Round the base of an indoor robot goes a cover that is also its bumper; it meets shoes and furniture at a rated thrust of 129 N, and 1,500 are made a year. Measured from the robot's axis and the floor, it screws up into M4 threads in a plate whose underside is 35 mm high, at 210 mm radius, 48, 61 and 119 degrees to each side of the docking direction; a light ring is glued inside its upper rim, 211 mm high, under a lid of 239.5 mm radius. Hub motors reach 225 mm out, and castors sweep circles of 53 mm radius, 80 mm aside and 155 mm fore and aft. On the leading side a safety edge faces outward at 237.5 mm radius, 175 mm up, over 70 degrees each way, and must be pressed 1 mm with 15 N; on the docking side, contacts 32 × 4.6 mm stand out at 94 and 122 mm, and sensors look out at 68 and 156 mm.

It must give under a light touch and survive knocks, so I choose PC-ABS, tougher than plain ABS, moulded 3 mm thick. The wall widens from 233 mm radius at the floor end to 243 at the rim, which lets the core out upward.

The two threads at 119 degrees leave 122 degrees of the leading side without screws, so that arc can flex. Seven ribs behind the leading side, 22 degrees apart, end 0.5 mm from the safety edge. They stand out of the wall from 71 to 190 mm up, by 1.5 mm at most: they close the gap to the switch, but a touch below or above the edge must reach it through the wall's own stiffness.

The floor opening has 227 mm radius, with six lugs for the screws. Scallops of 55 mm radius leave the castors 2 mm.

The docking side has two slots of 36 × 6 mm for the contacts and two 10 mm holes for the sensors. They lie across the draw, so a slide forms all four. A blow low on the skirt needs more force to trip the edge; that is to be tested.

The part in CadQuery (millimetres):

```python
"""Skirt."""

import math
import cadquery as cq

WALL = 3
RIB_T = 1.3
RING_Z0 = 211
SKIRT_R, SKIRT_Z = 243, 32
SKIRT_LINE = [(SKIRT_R, RING_Z0), (241, 70), (233, SKIRT_Z)]  # r, z
SKIRT_MOUTH_R = 227  # scalloped where the castors swing
SKIRT_LUGS, SKIRT_LUG_R = (-119, -61, -48, 48, 61, 119), 210  # the leading arc is free, and gives onto the safety edge
SKIRT_RIBS, SKIRT_RIB_R, SKIRT_RIB_Z, SKIRT_RIB_L = range(114, 247, 22), 238.2, 190, 130  # bearings; they press the edge before a wall can reach the lid
CONTACT_ZS, CONTACT_SLOT = (94, 122), (36, 6)
DOCK_EYE_ZS, DOCK_EYE_D = (68, 156), 10
CLEAR = {3: 3.4, 4: 4.5, 5: 5.5, 6: 6.6}
PLATE_Z = SKIRT_Z + WALL
PLATE_T = 8
PLATE_TOP = PLATE_Z + PLATE_T
CASTOR_X, CASTOR_Y, CASTOR_ROOM_R = 80, 155, 55  # as far out as they can swivel inside the skirt: they hold the robot upright, along a ramp and across it
FAR = 300  # beyond the skin


def polar(r, bearing):
    return r * math.sin(math.radians(bearing)), -r * math.cos(math.radians(bearing))


def corner(point):
    return cq.selectors.NearestToPointSelector((*point, 0))


def skirt_body(inset):
    line = [(r - inset, z + inset * (z == SKIRT_Z)) for r, z in SKIRT_LINE]
    half = (
        cq.Sketch()
        .polygon([*line[::-1], (0, RING_Z0), (0, line[-1][1]), line[-1]])
        .vertices(corner(line[1]))
        .fillet(200)
        .reset()
        .vertices(corner(line[2]))
        .fillet(7 - inset)
        .reset()
    )
    return cq.Workplane("YZ").placeSketch(half).revolve(360, (0, 0, 0), (0, 1, 0))


def dock_openings():
    return (
        cq.Workplane("XZ")
        .pushPoints([(0, z) for z in CONTACT_ZS])
        .slot2D(*CONTACT_SLOT)
        .pushPoints([(0, z) for z in DOCK_EYE_ZS])
        .circle(DOCK_EYE_D / 2)
        .extrude(FAR)
    )


def lugged_bore(radius, bearings, screw_r, depth):
    """A round opening into which screw lugs stand, with the lugs' M4 holes."""
    bore = cq.Workplane("XY").circle(radius).extrude(depth)
    for bearing in bearings:
        lug = (
            cq.Workplane("XY")
            .pushPoints([polar(screw_r + 10, bearing)])
            .slot2D(20 + 18, 18, bearing + 90)
            .extrude(depth)
        )
        bore = bore.cut(lug)
    screws = (
        cq.Workplane("XY")
        .pushPoints([polar(screw_r, bearing) for bearing in bearings])
        .circle(CLEAR[4] / 2)
        .extrude(depth)
    )
    return bore.union(screws)


outside, room, clip, openings = skirt_body(0), skirt_body(WALL), skirt_body(WALL / 2), dock_openings()
castor_room = (
    cq.Workplane("XY")
    .rarray(2 * CASTOR_X, 2 * CASTOR_Y, 2, 2)
    .circle(CASTOR_ROOM_R)
    .extrude(PLATE_TOP)
)
mouth = lugged_bore(SKIRT_MOUTH_R, SKIRT_LUGS, SKIRT_LUG_R, PLATE_TOP).union(castor_room)

skirt = outside.cut(room).cut(mouth).cut(openings)

# the ribs thicken downwards, by 0.6 degrees a side
spread = 2 * SKIRT_RIB_L * math.tan(math.radians(0.6))
rib = (
    cq.Workplane("XY", origin=(0, -(SKIRT_RIB_R + WALL), SKIRT_RIB_Z - SKIRT_RIB_L))
    .rect(RIB_T + spread, 2 * WALL + spread)
    .workplane(offset=SKIRT_RIB_L)
    .rect(RIB_T, 2 * WALL)
    .loft(ruled=True)
    .intersect(clip)
)
for bearing in SKIRT_RIBS:
    skirt = skirt.union(rib.rotate((0, 0, 0), (0, 0, 1), bearing))

result = skirt
```
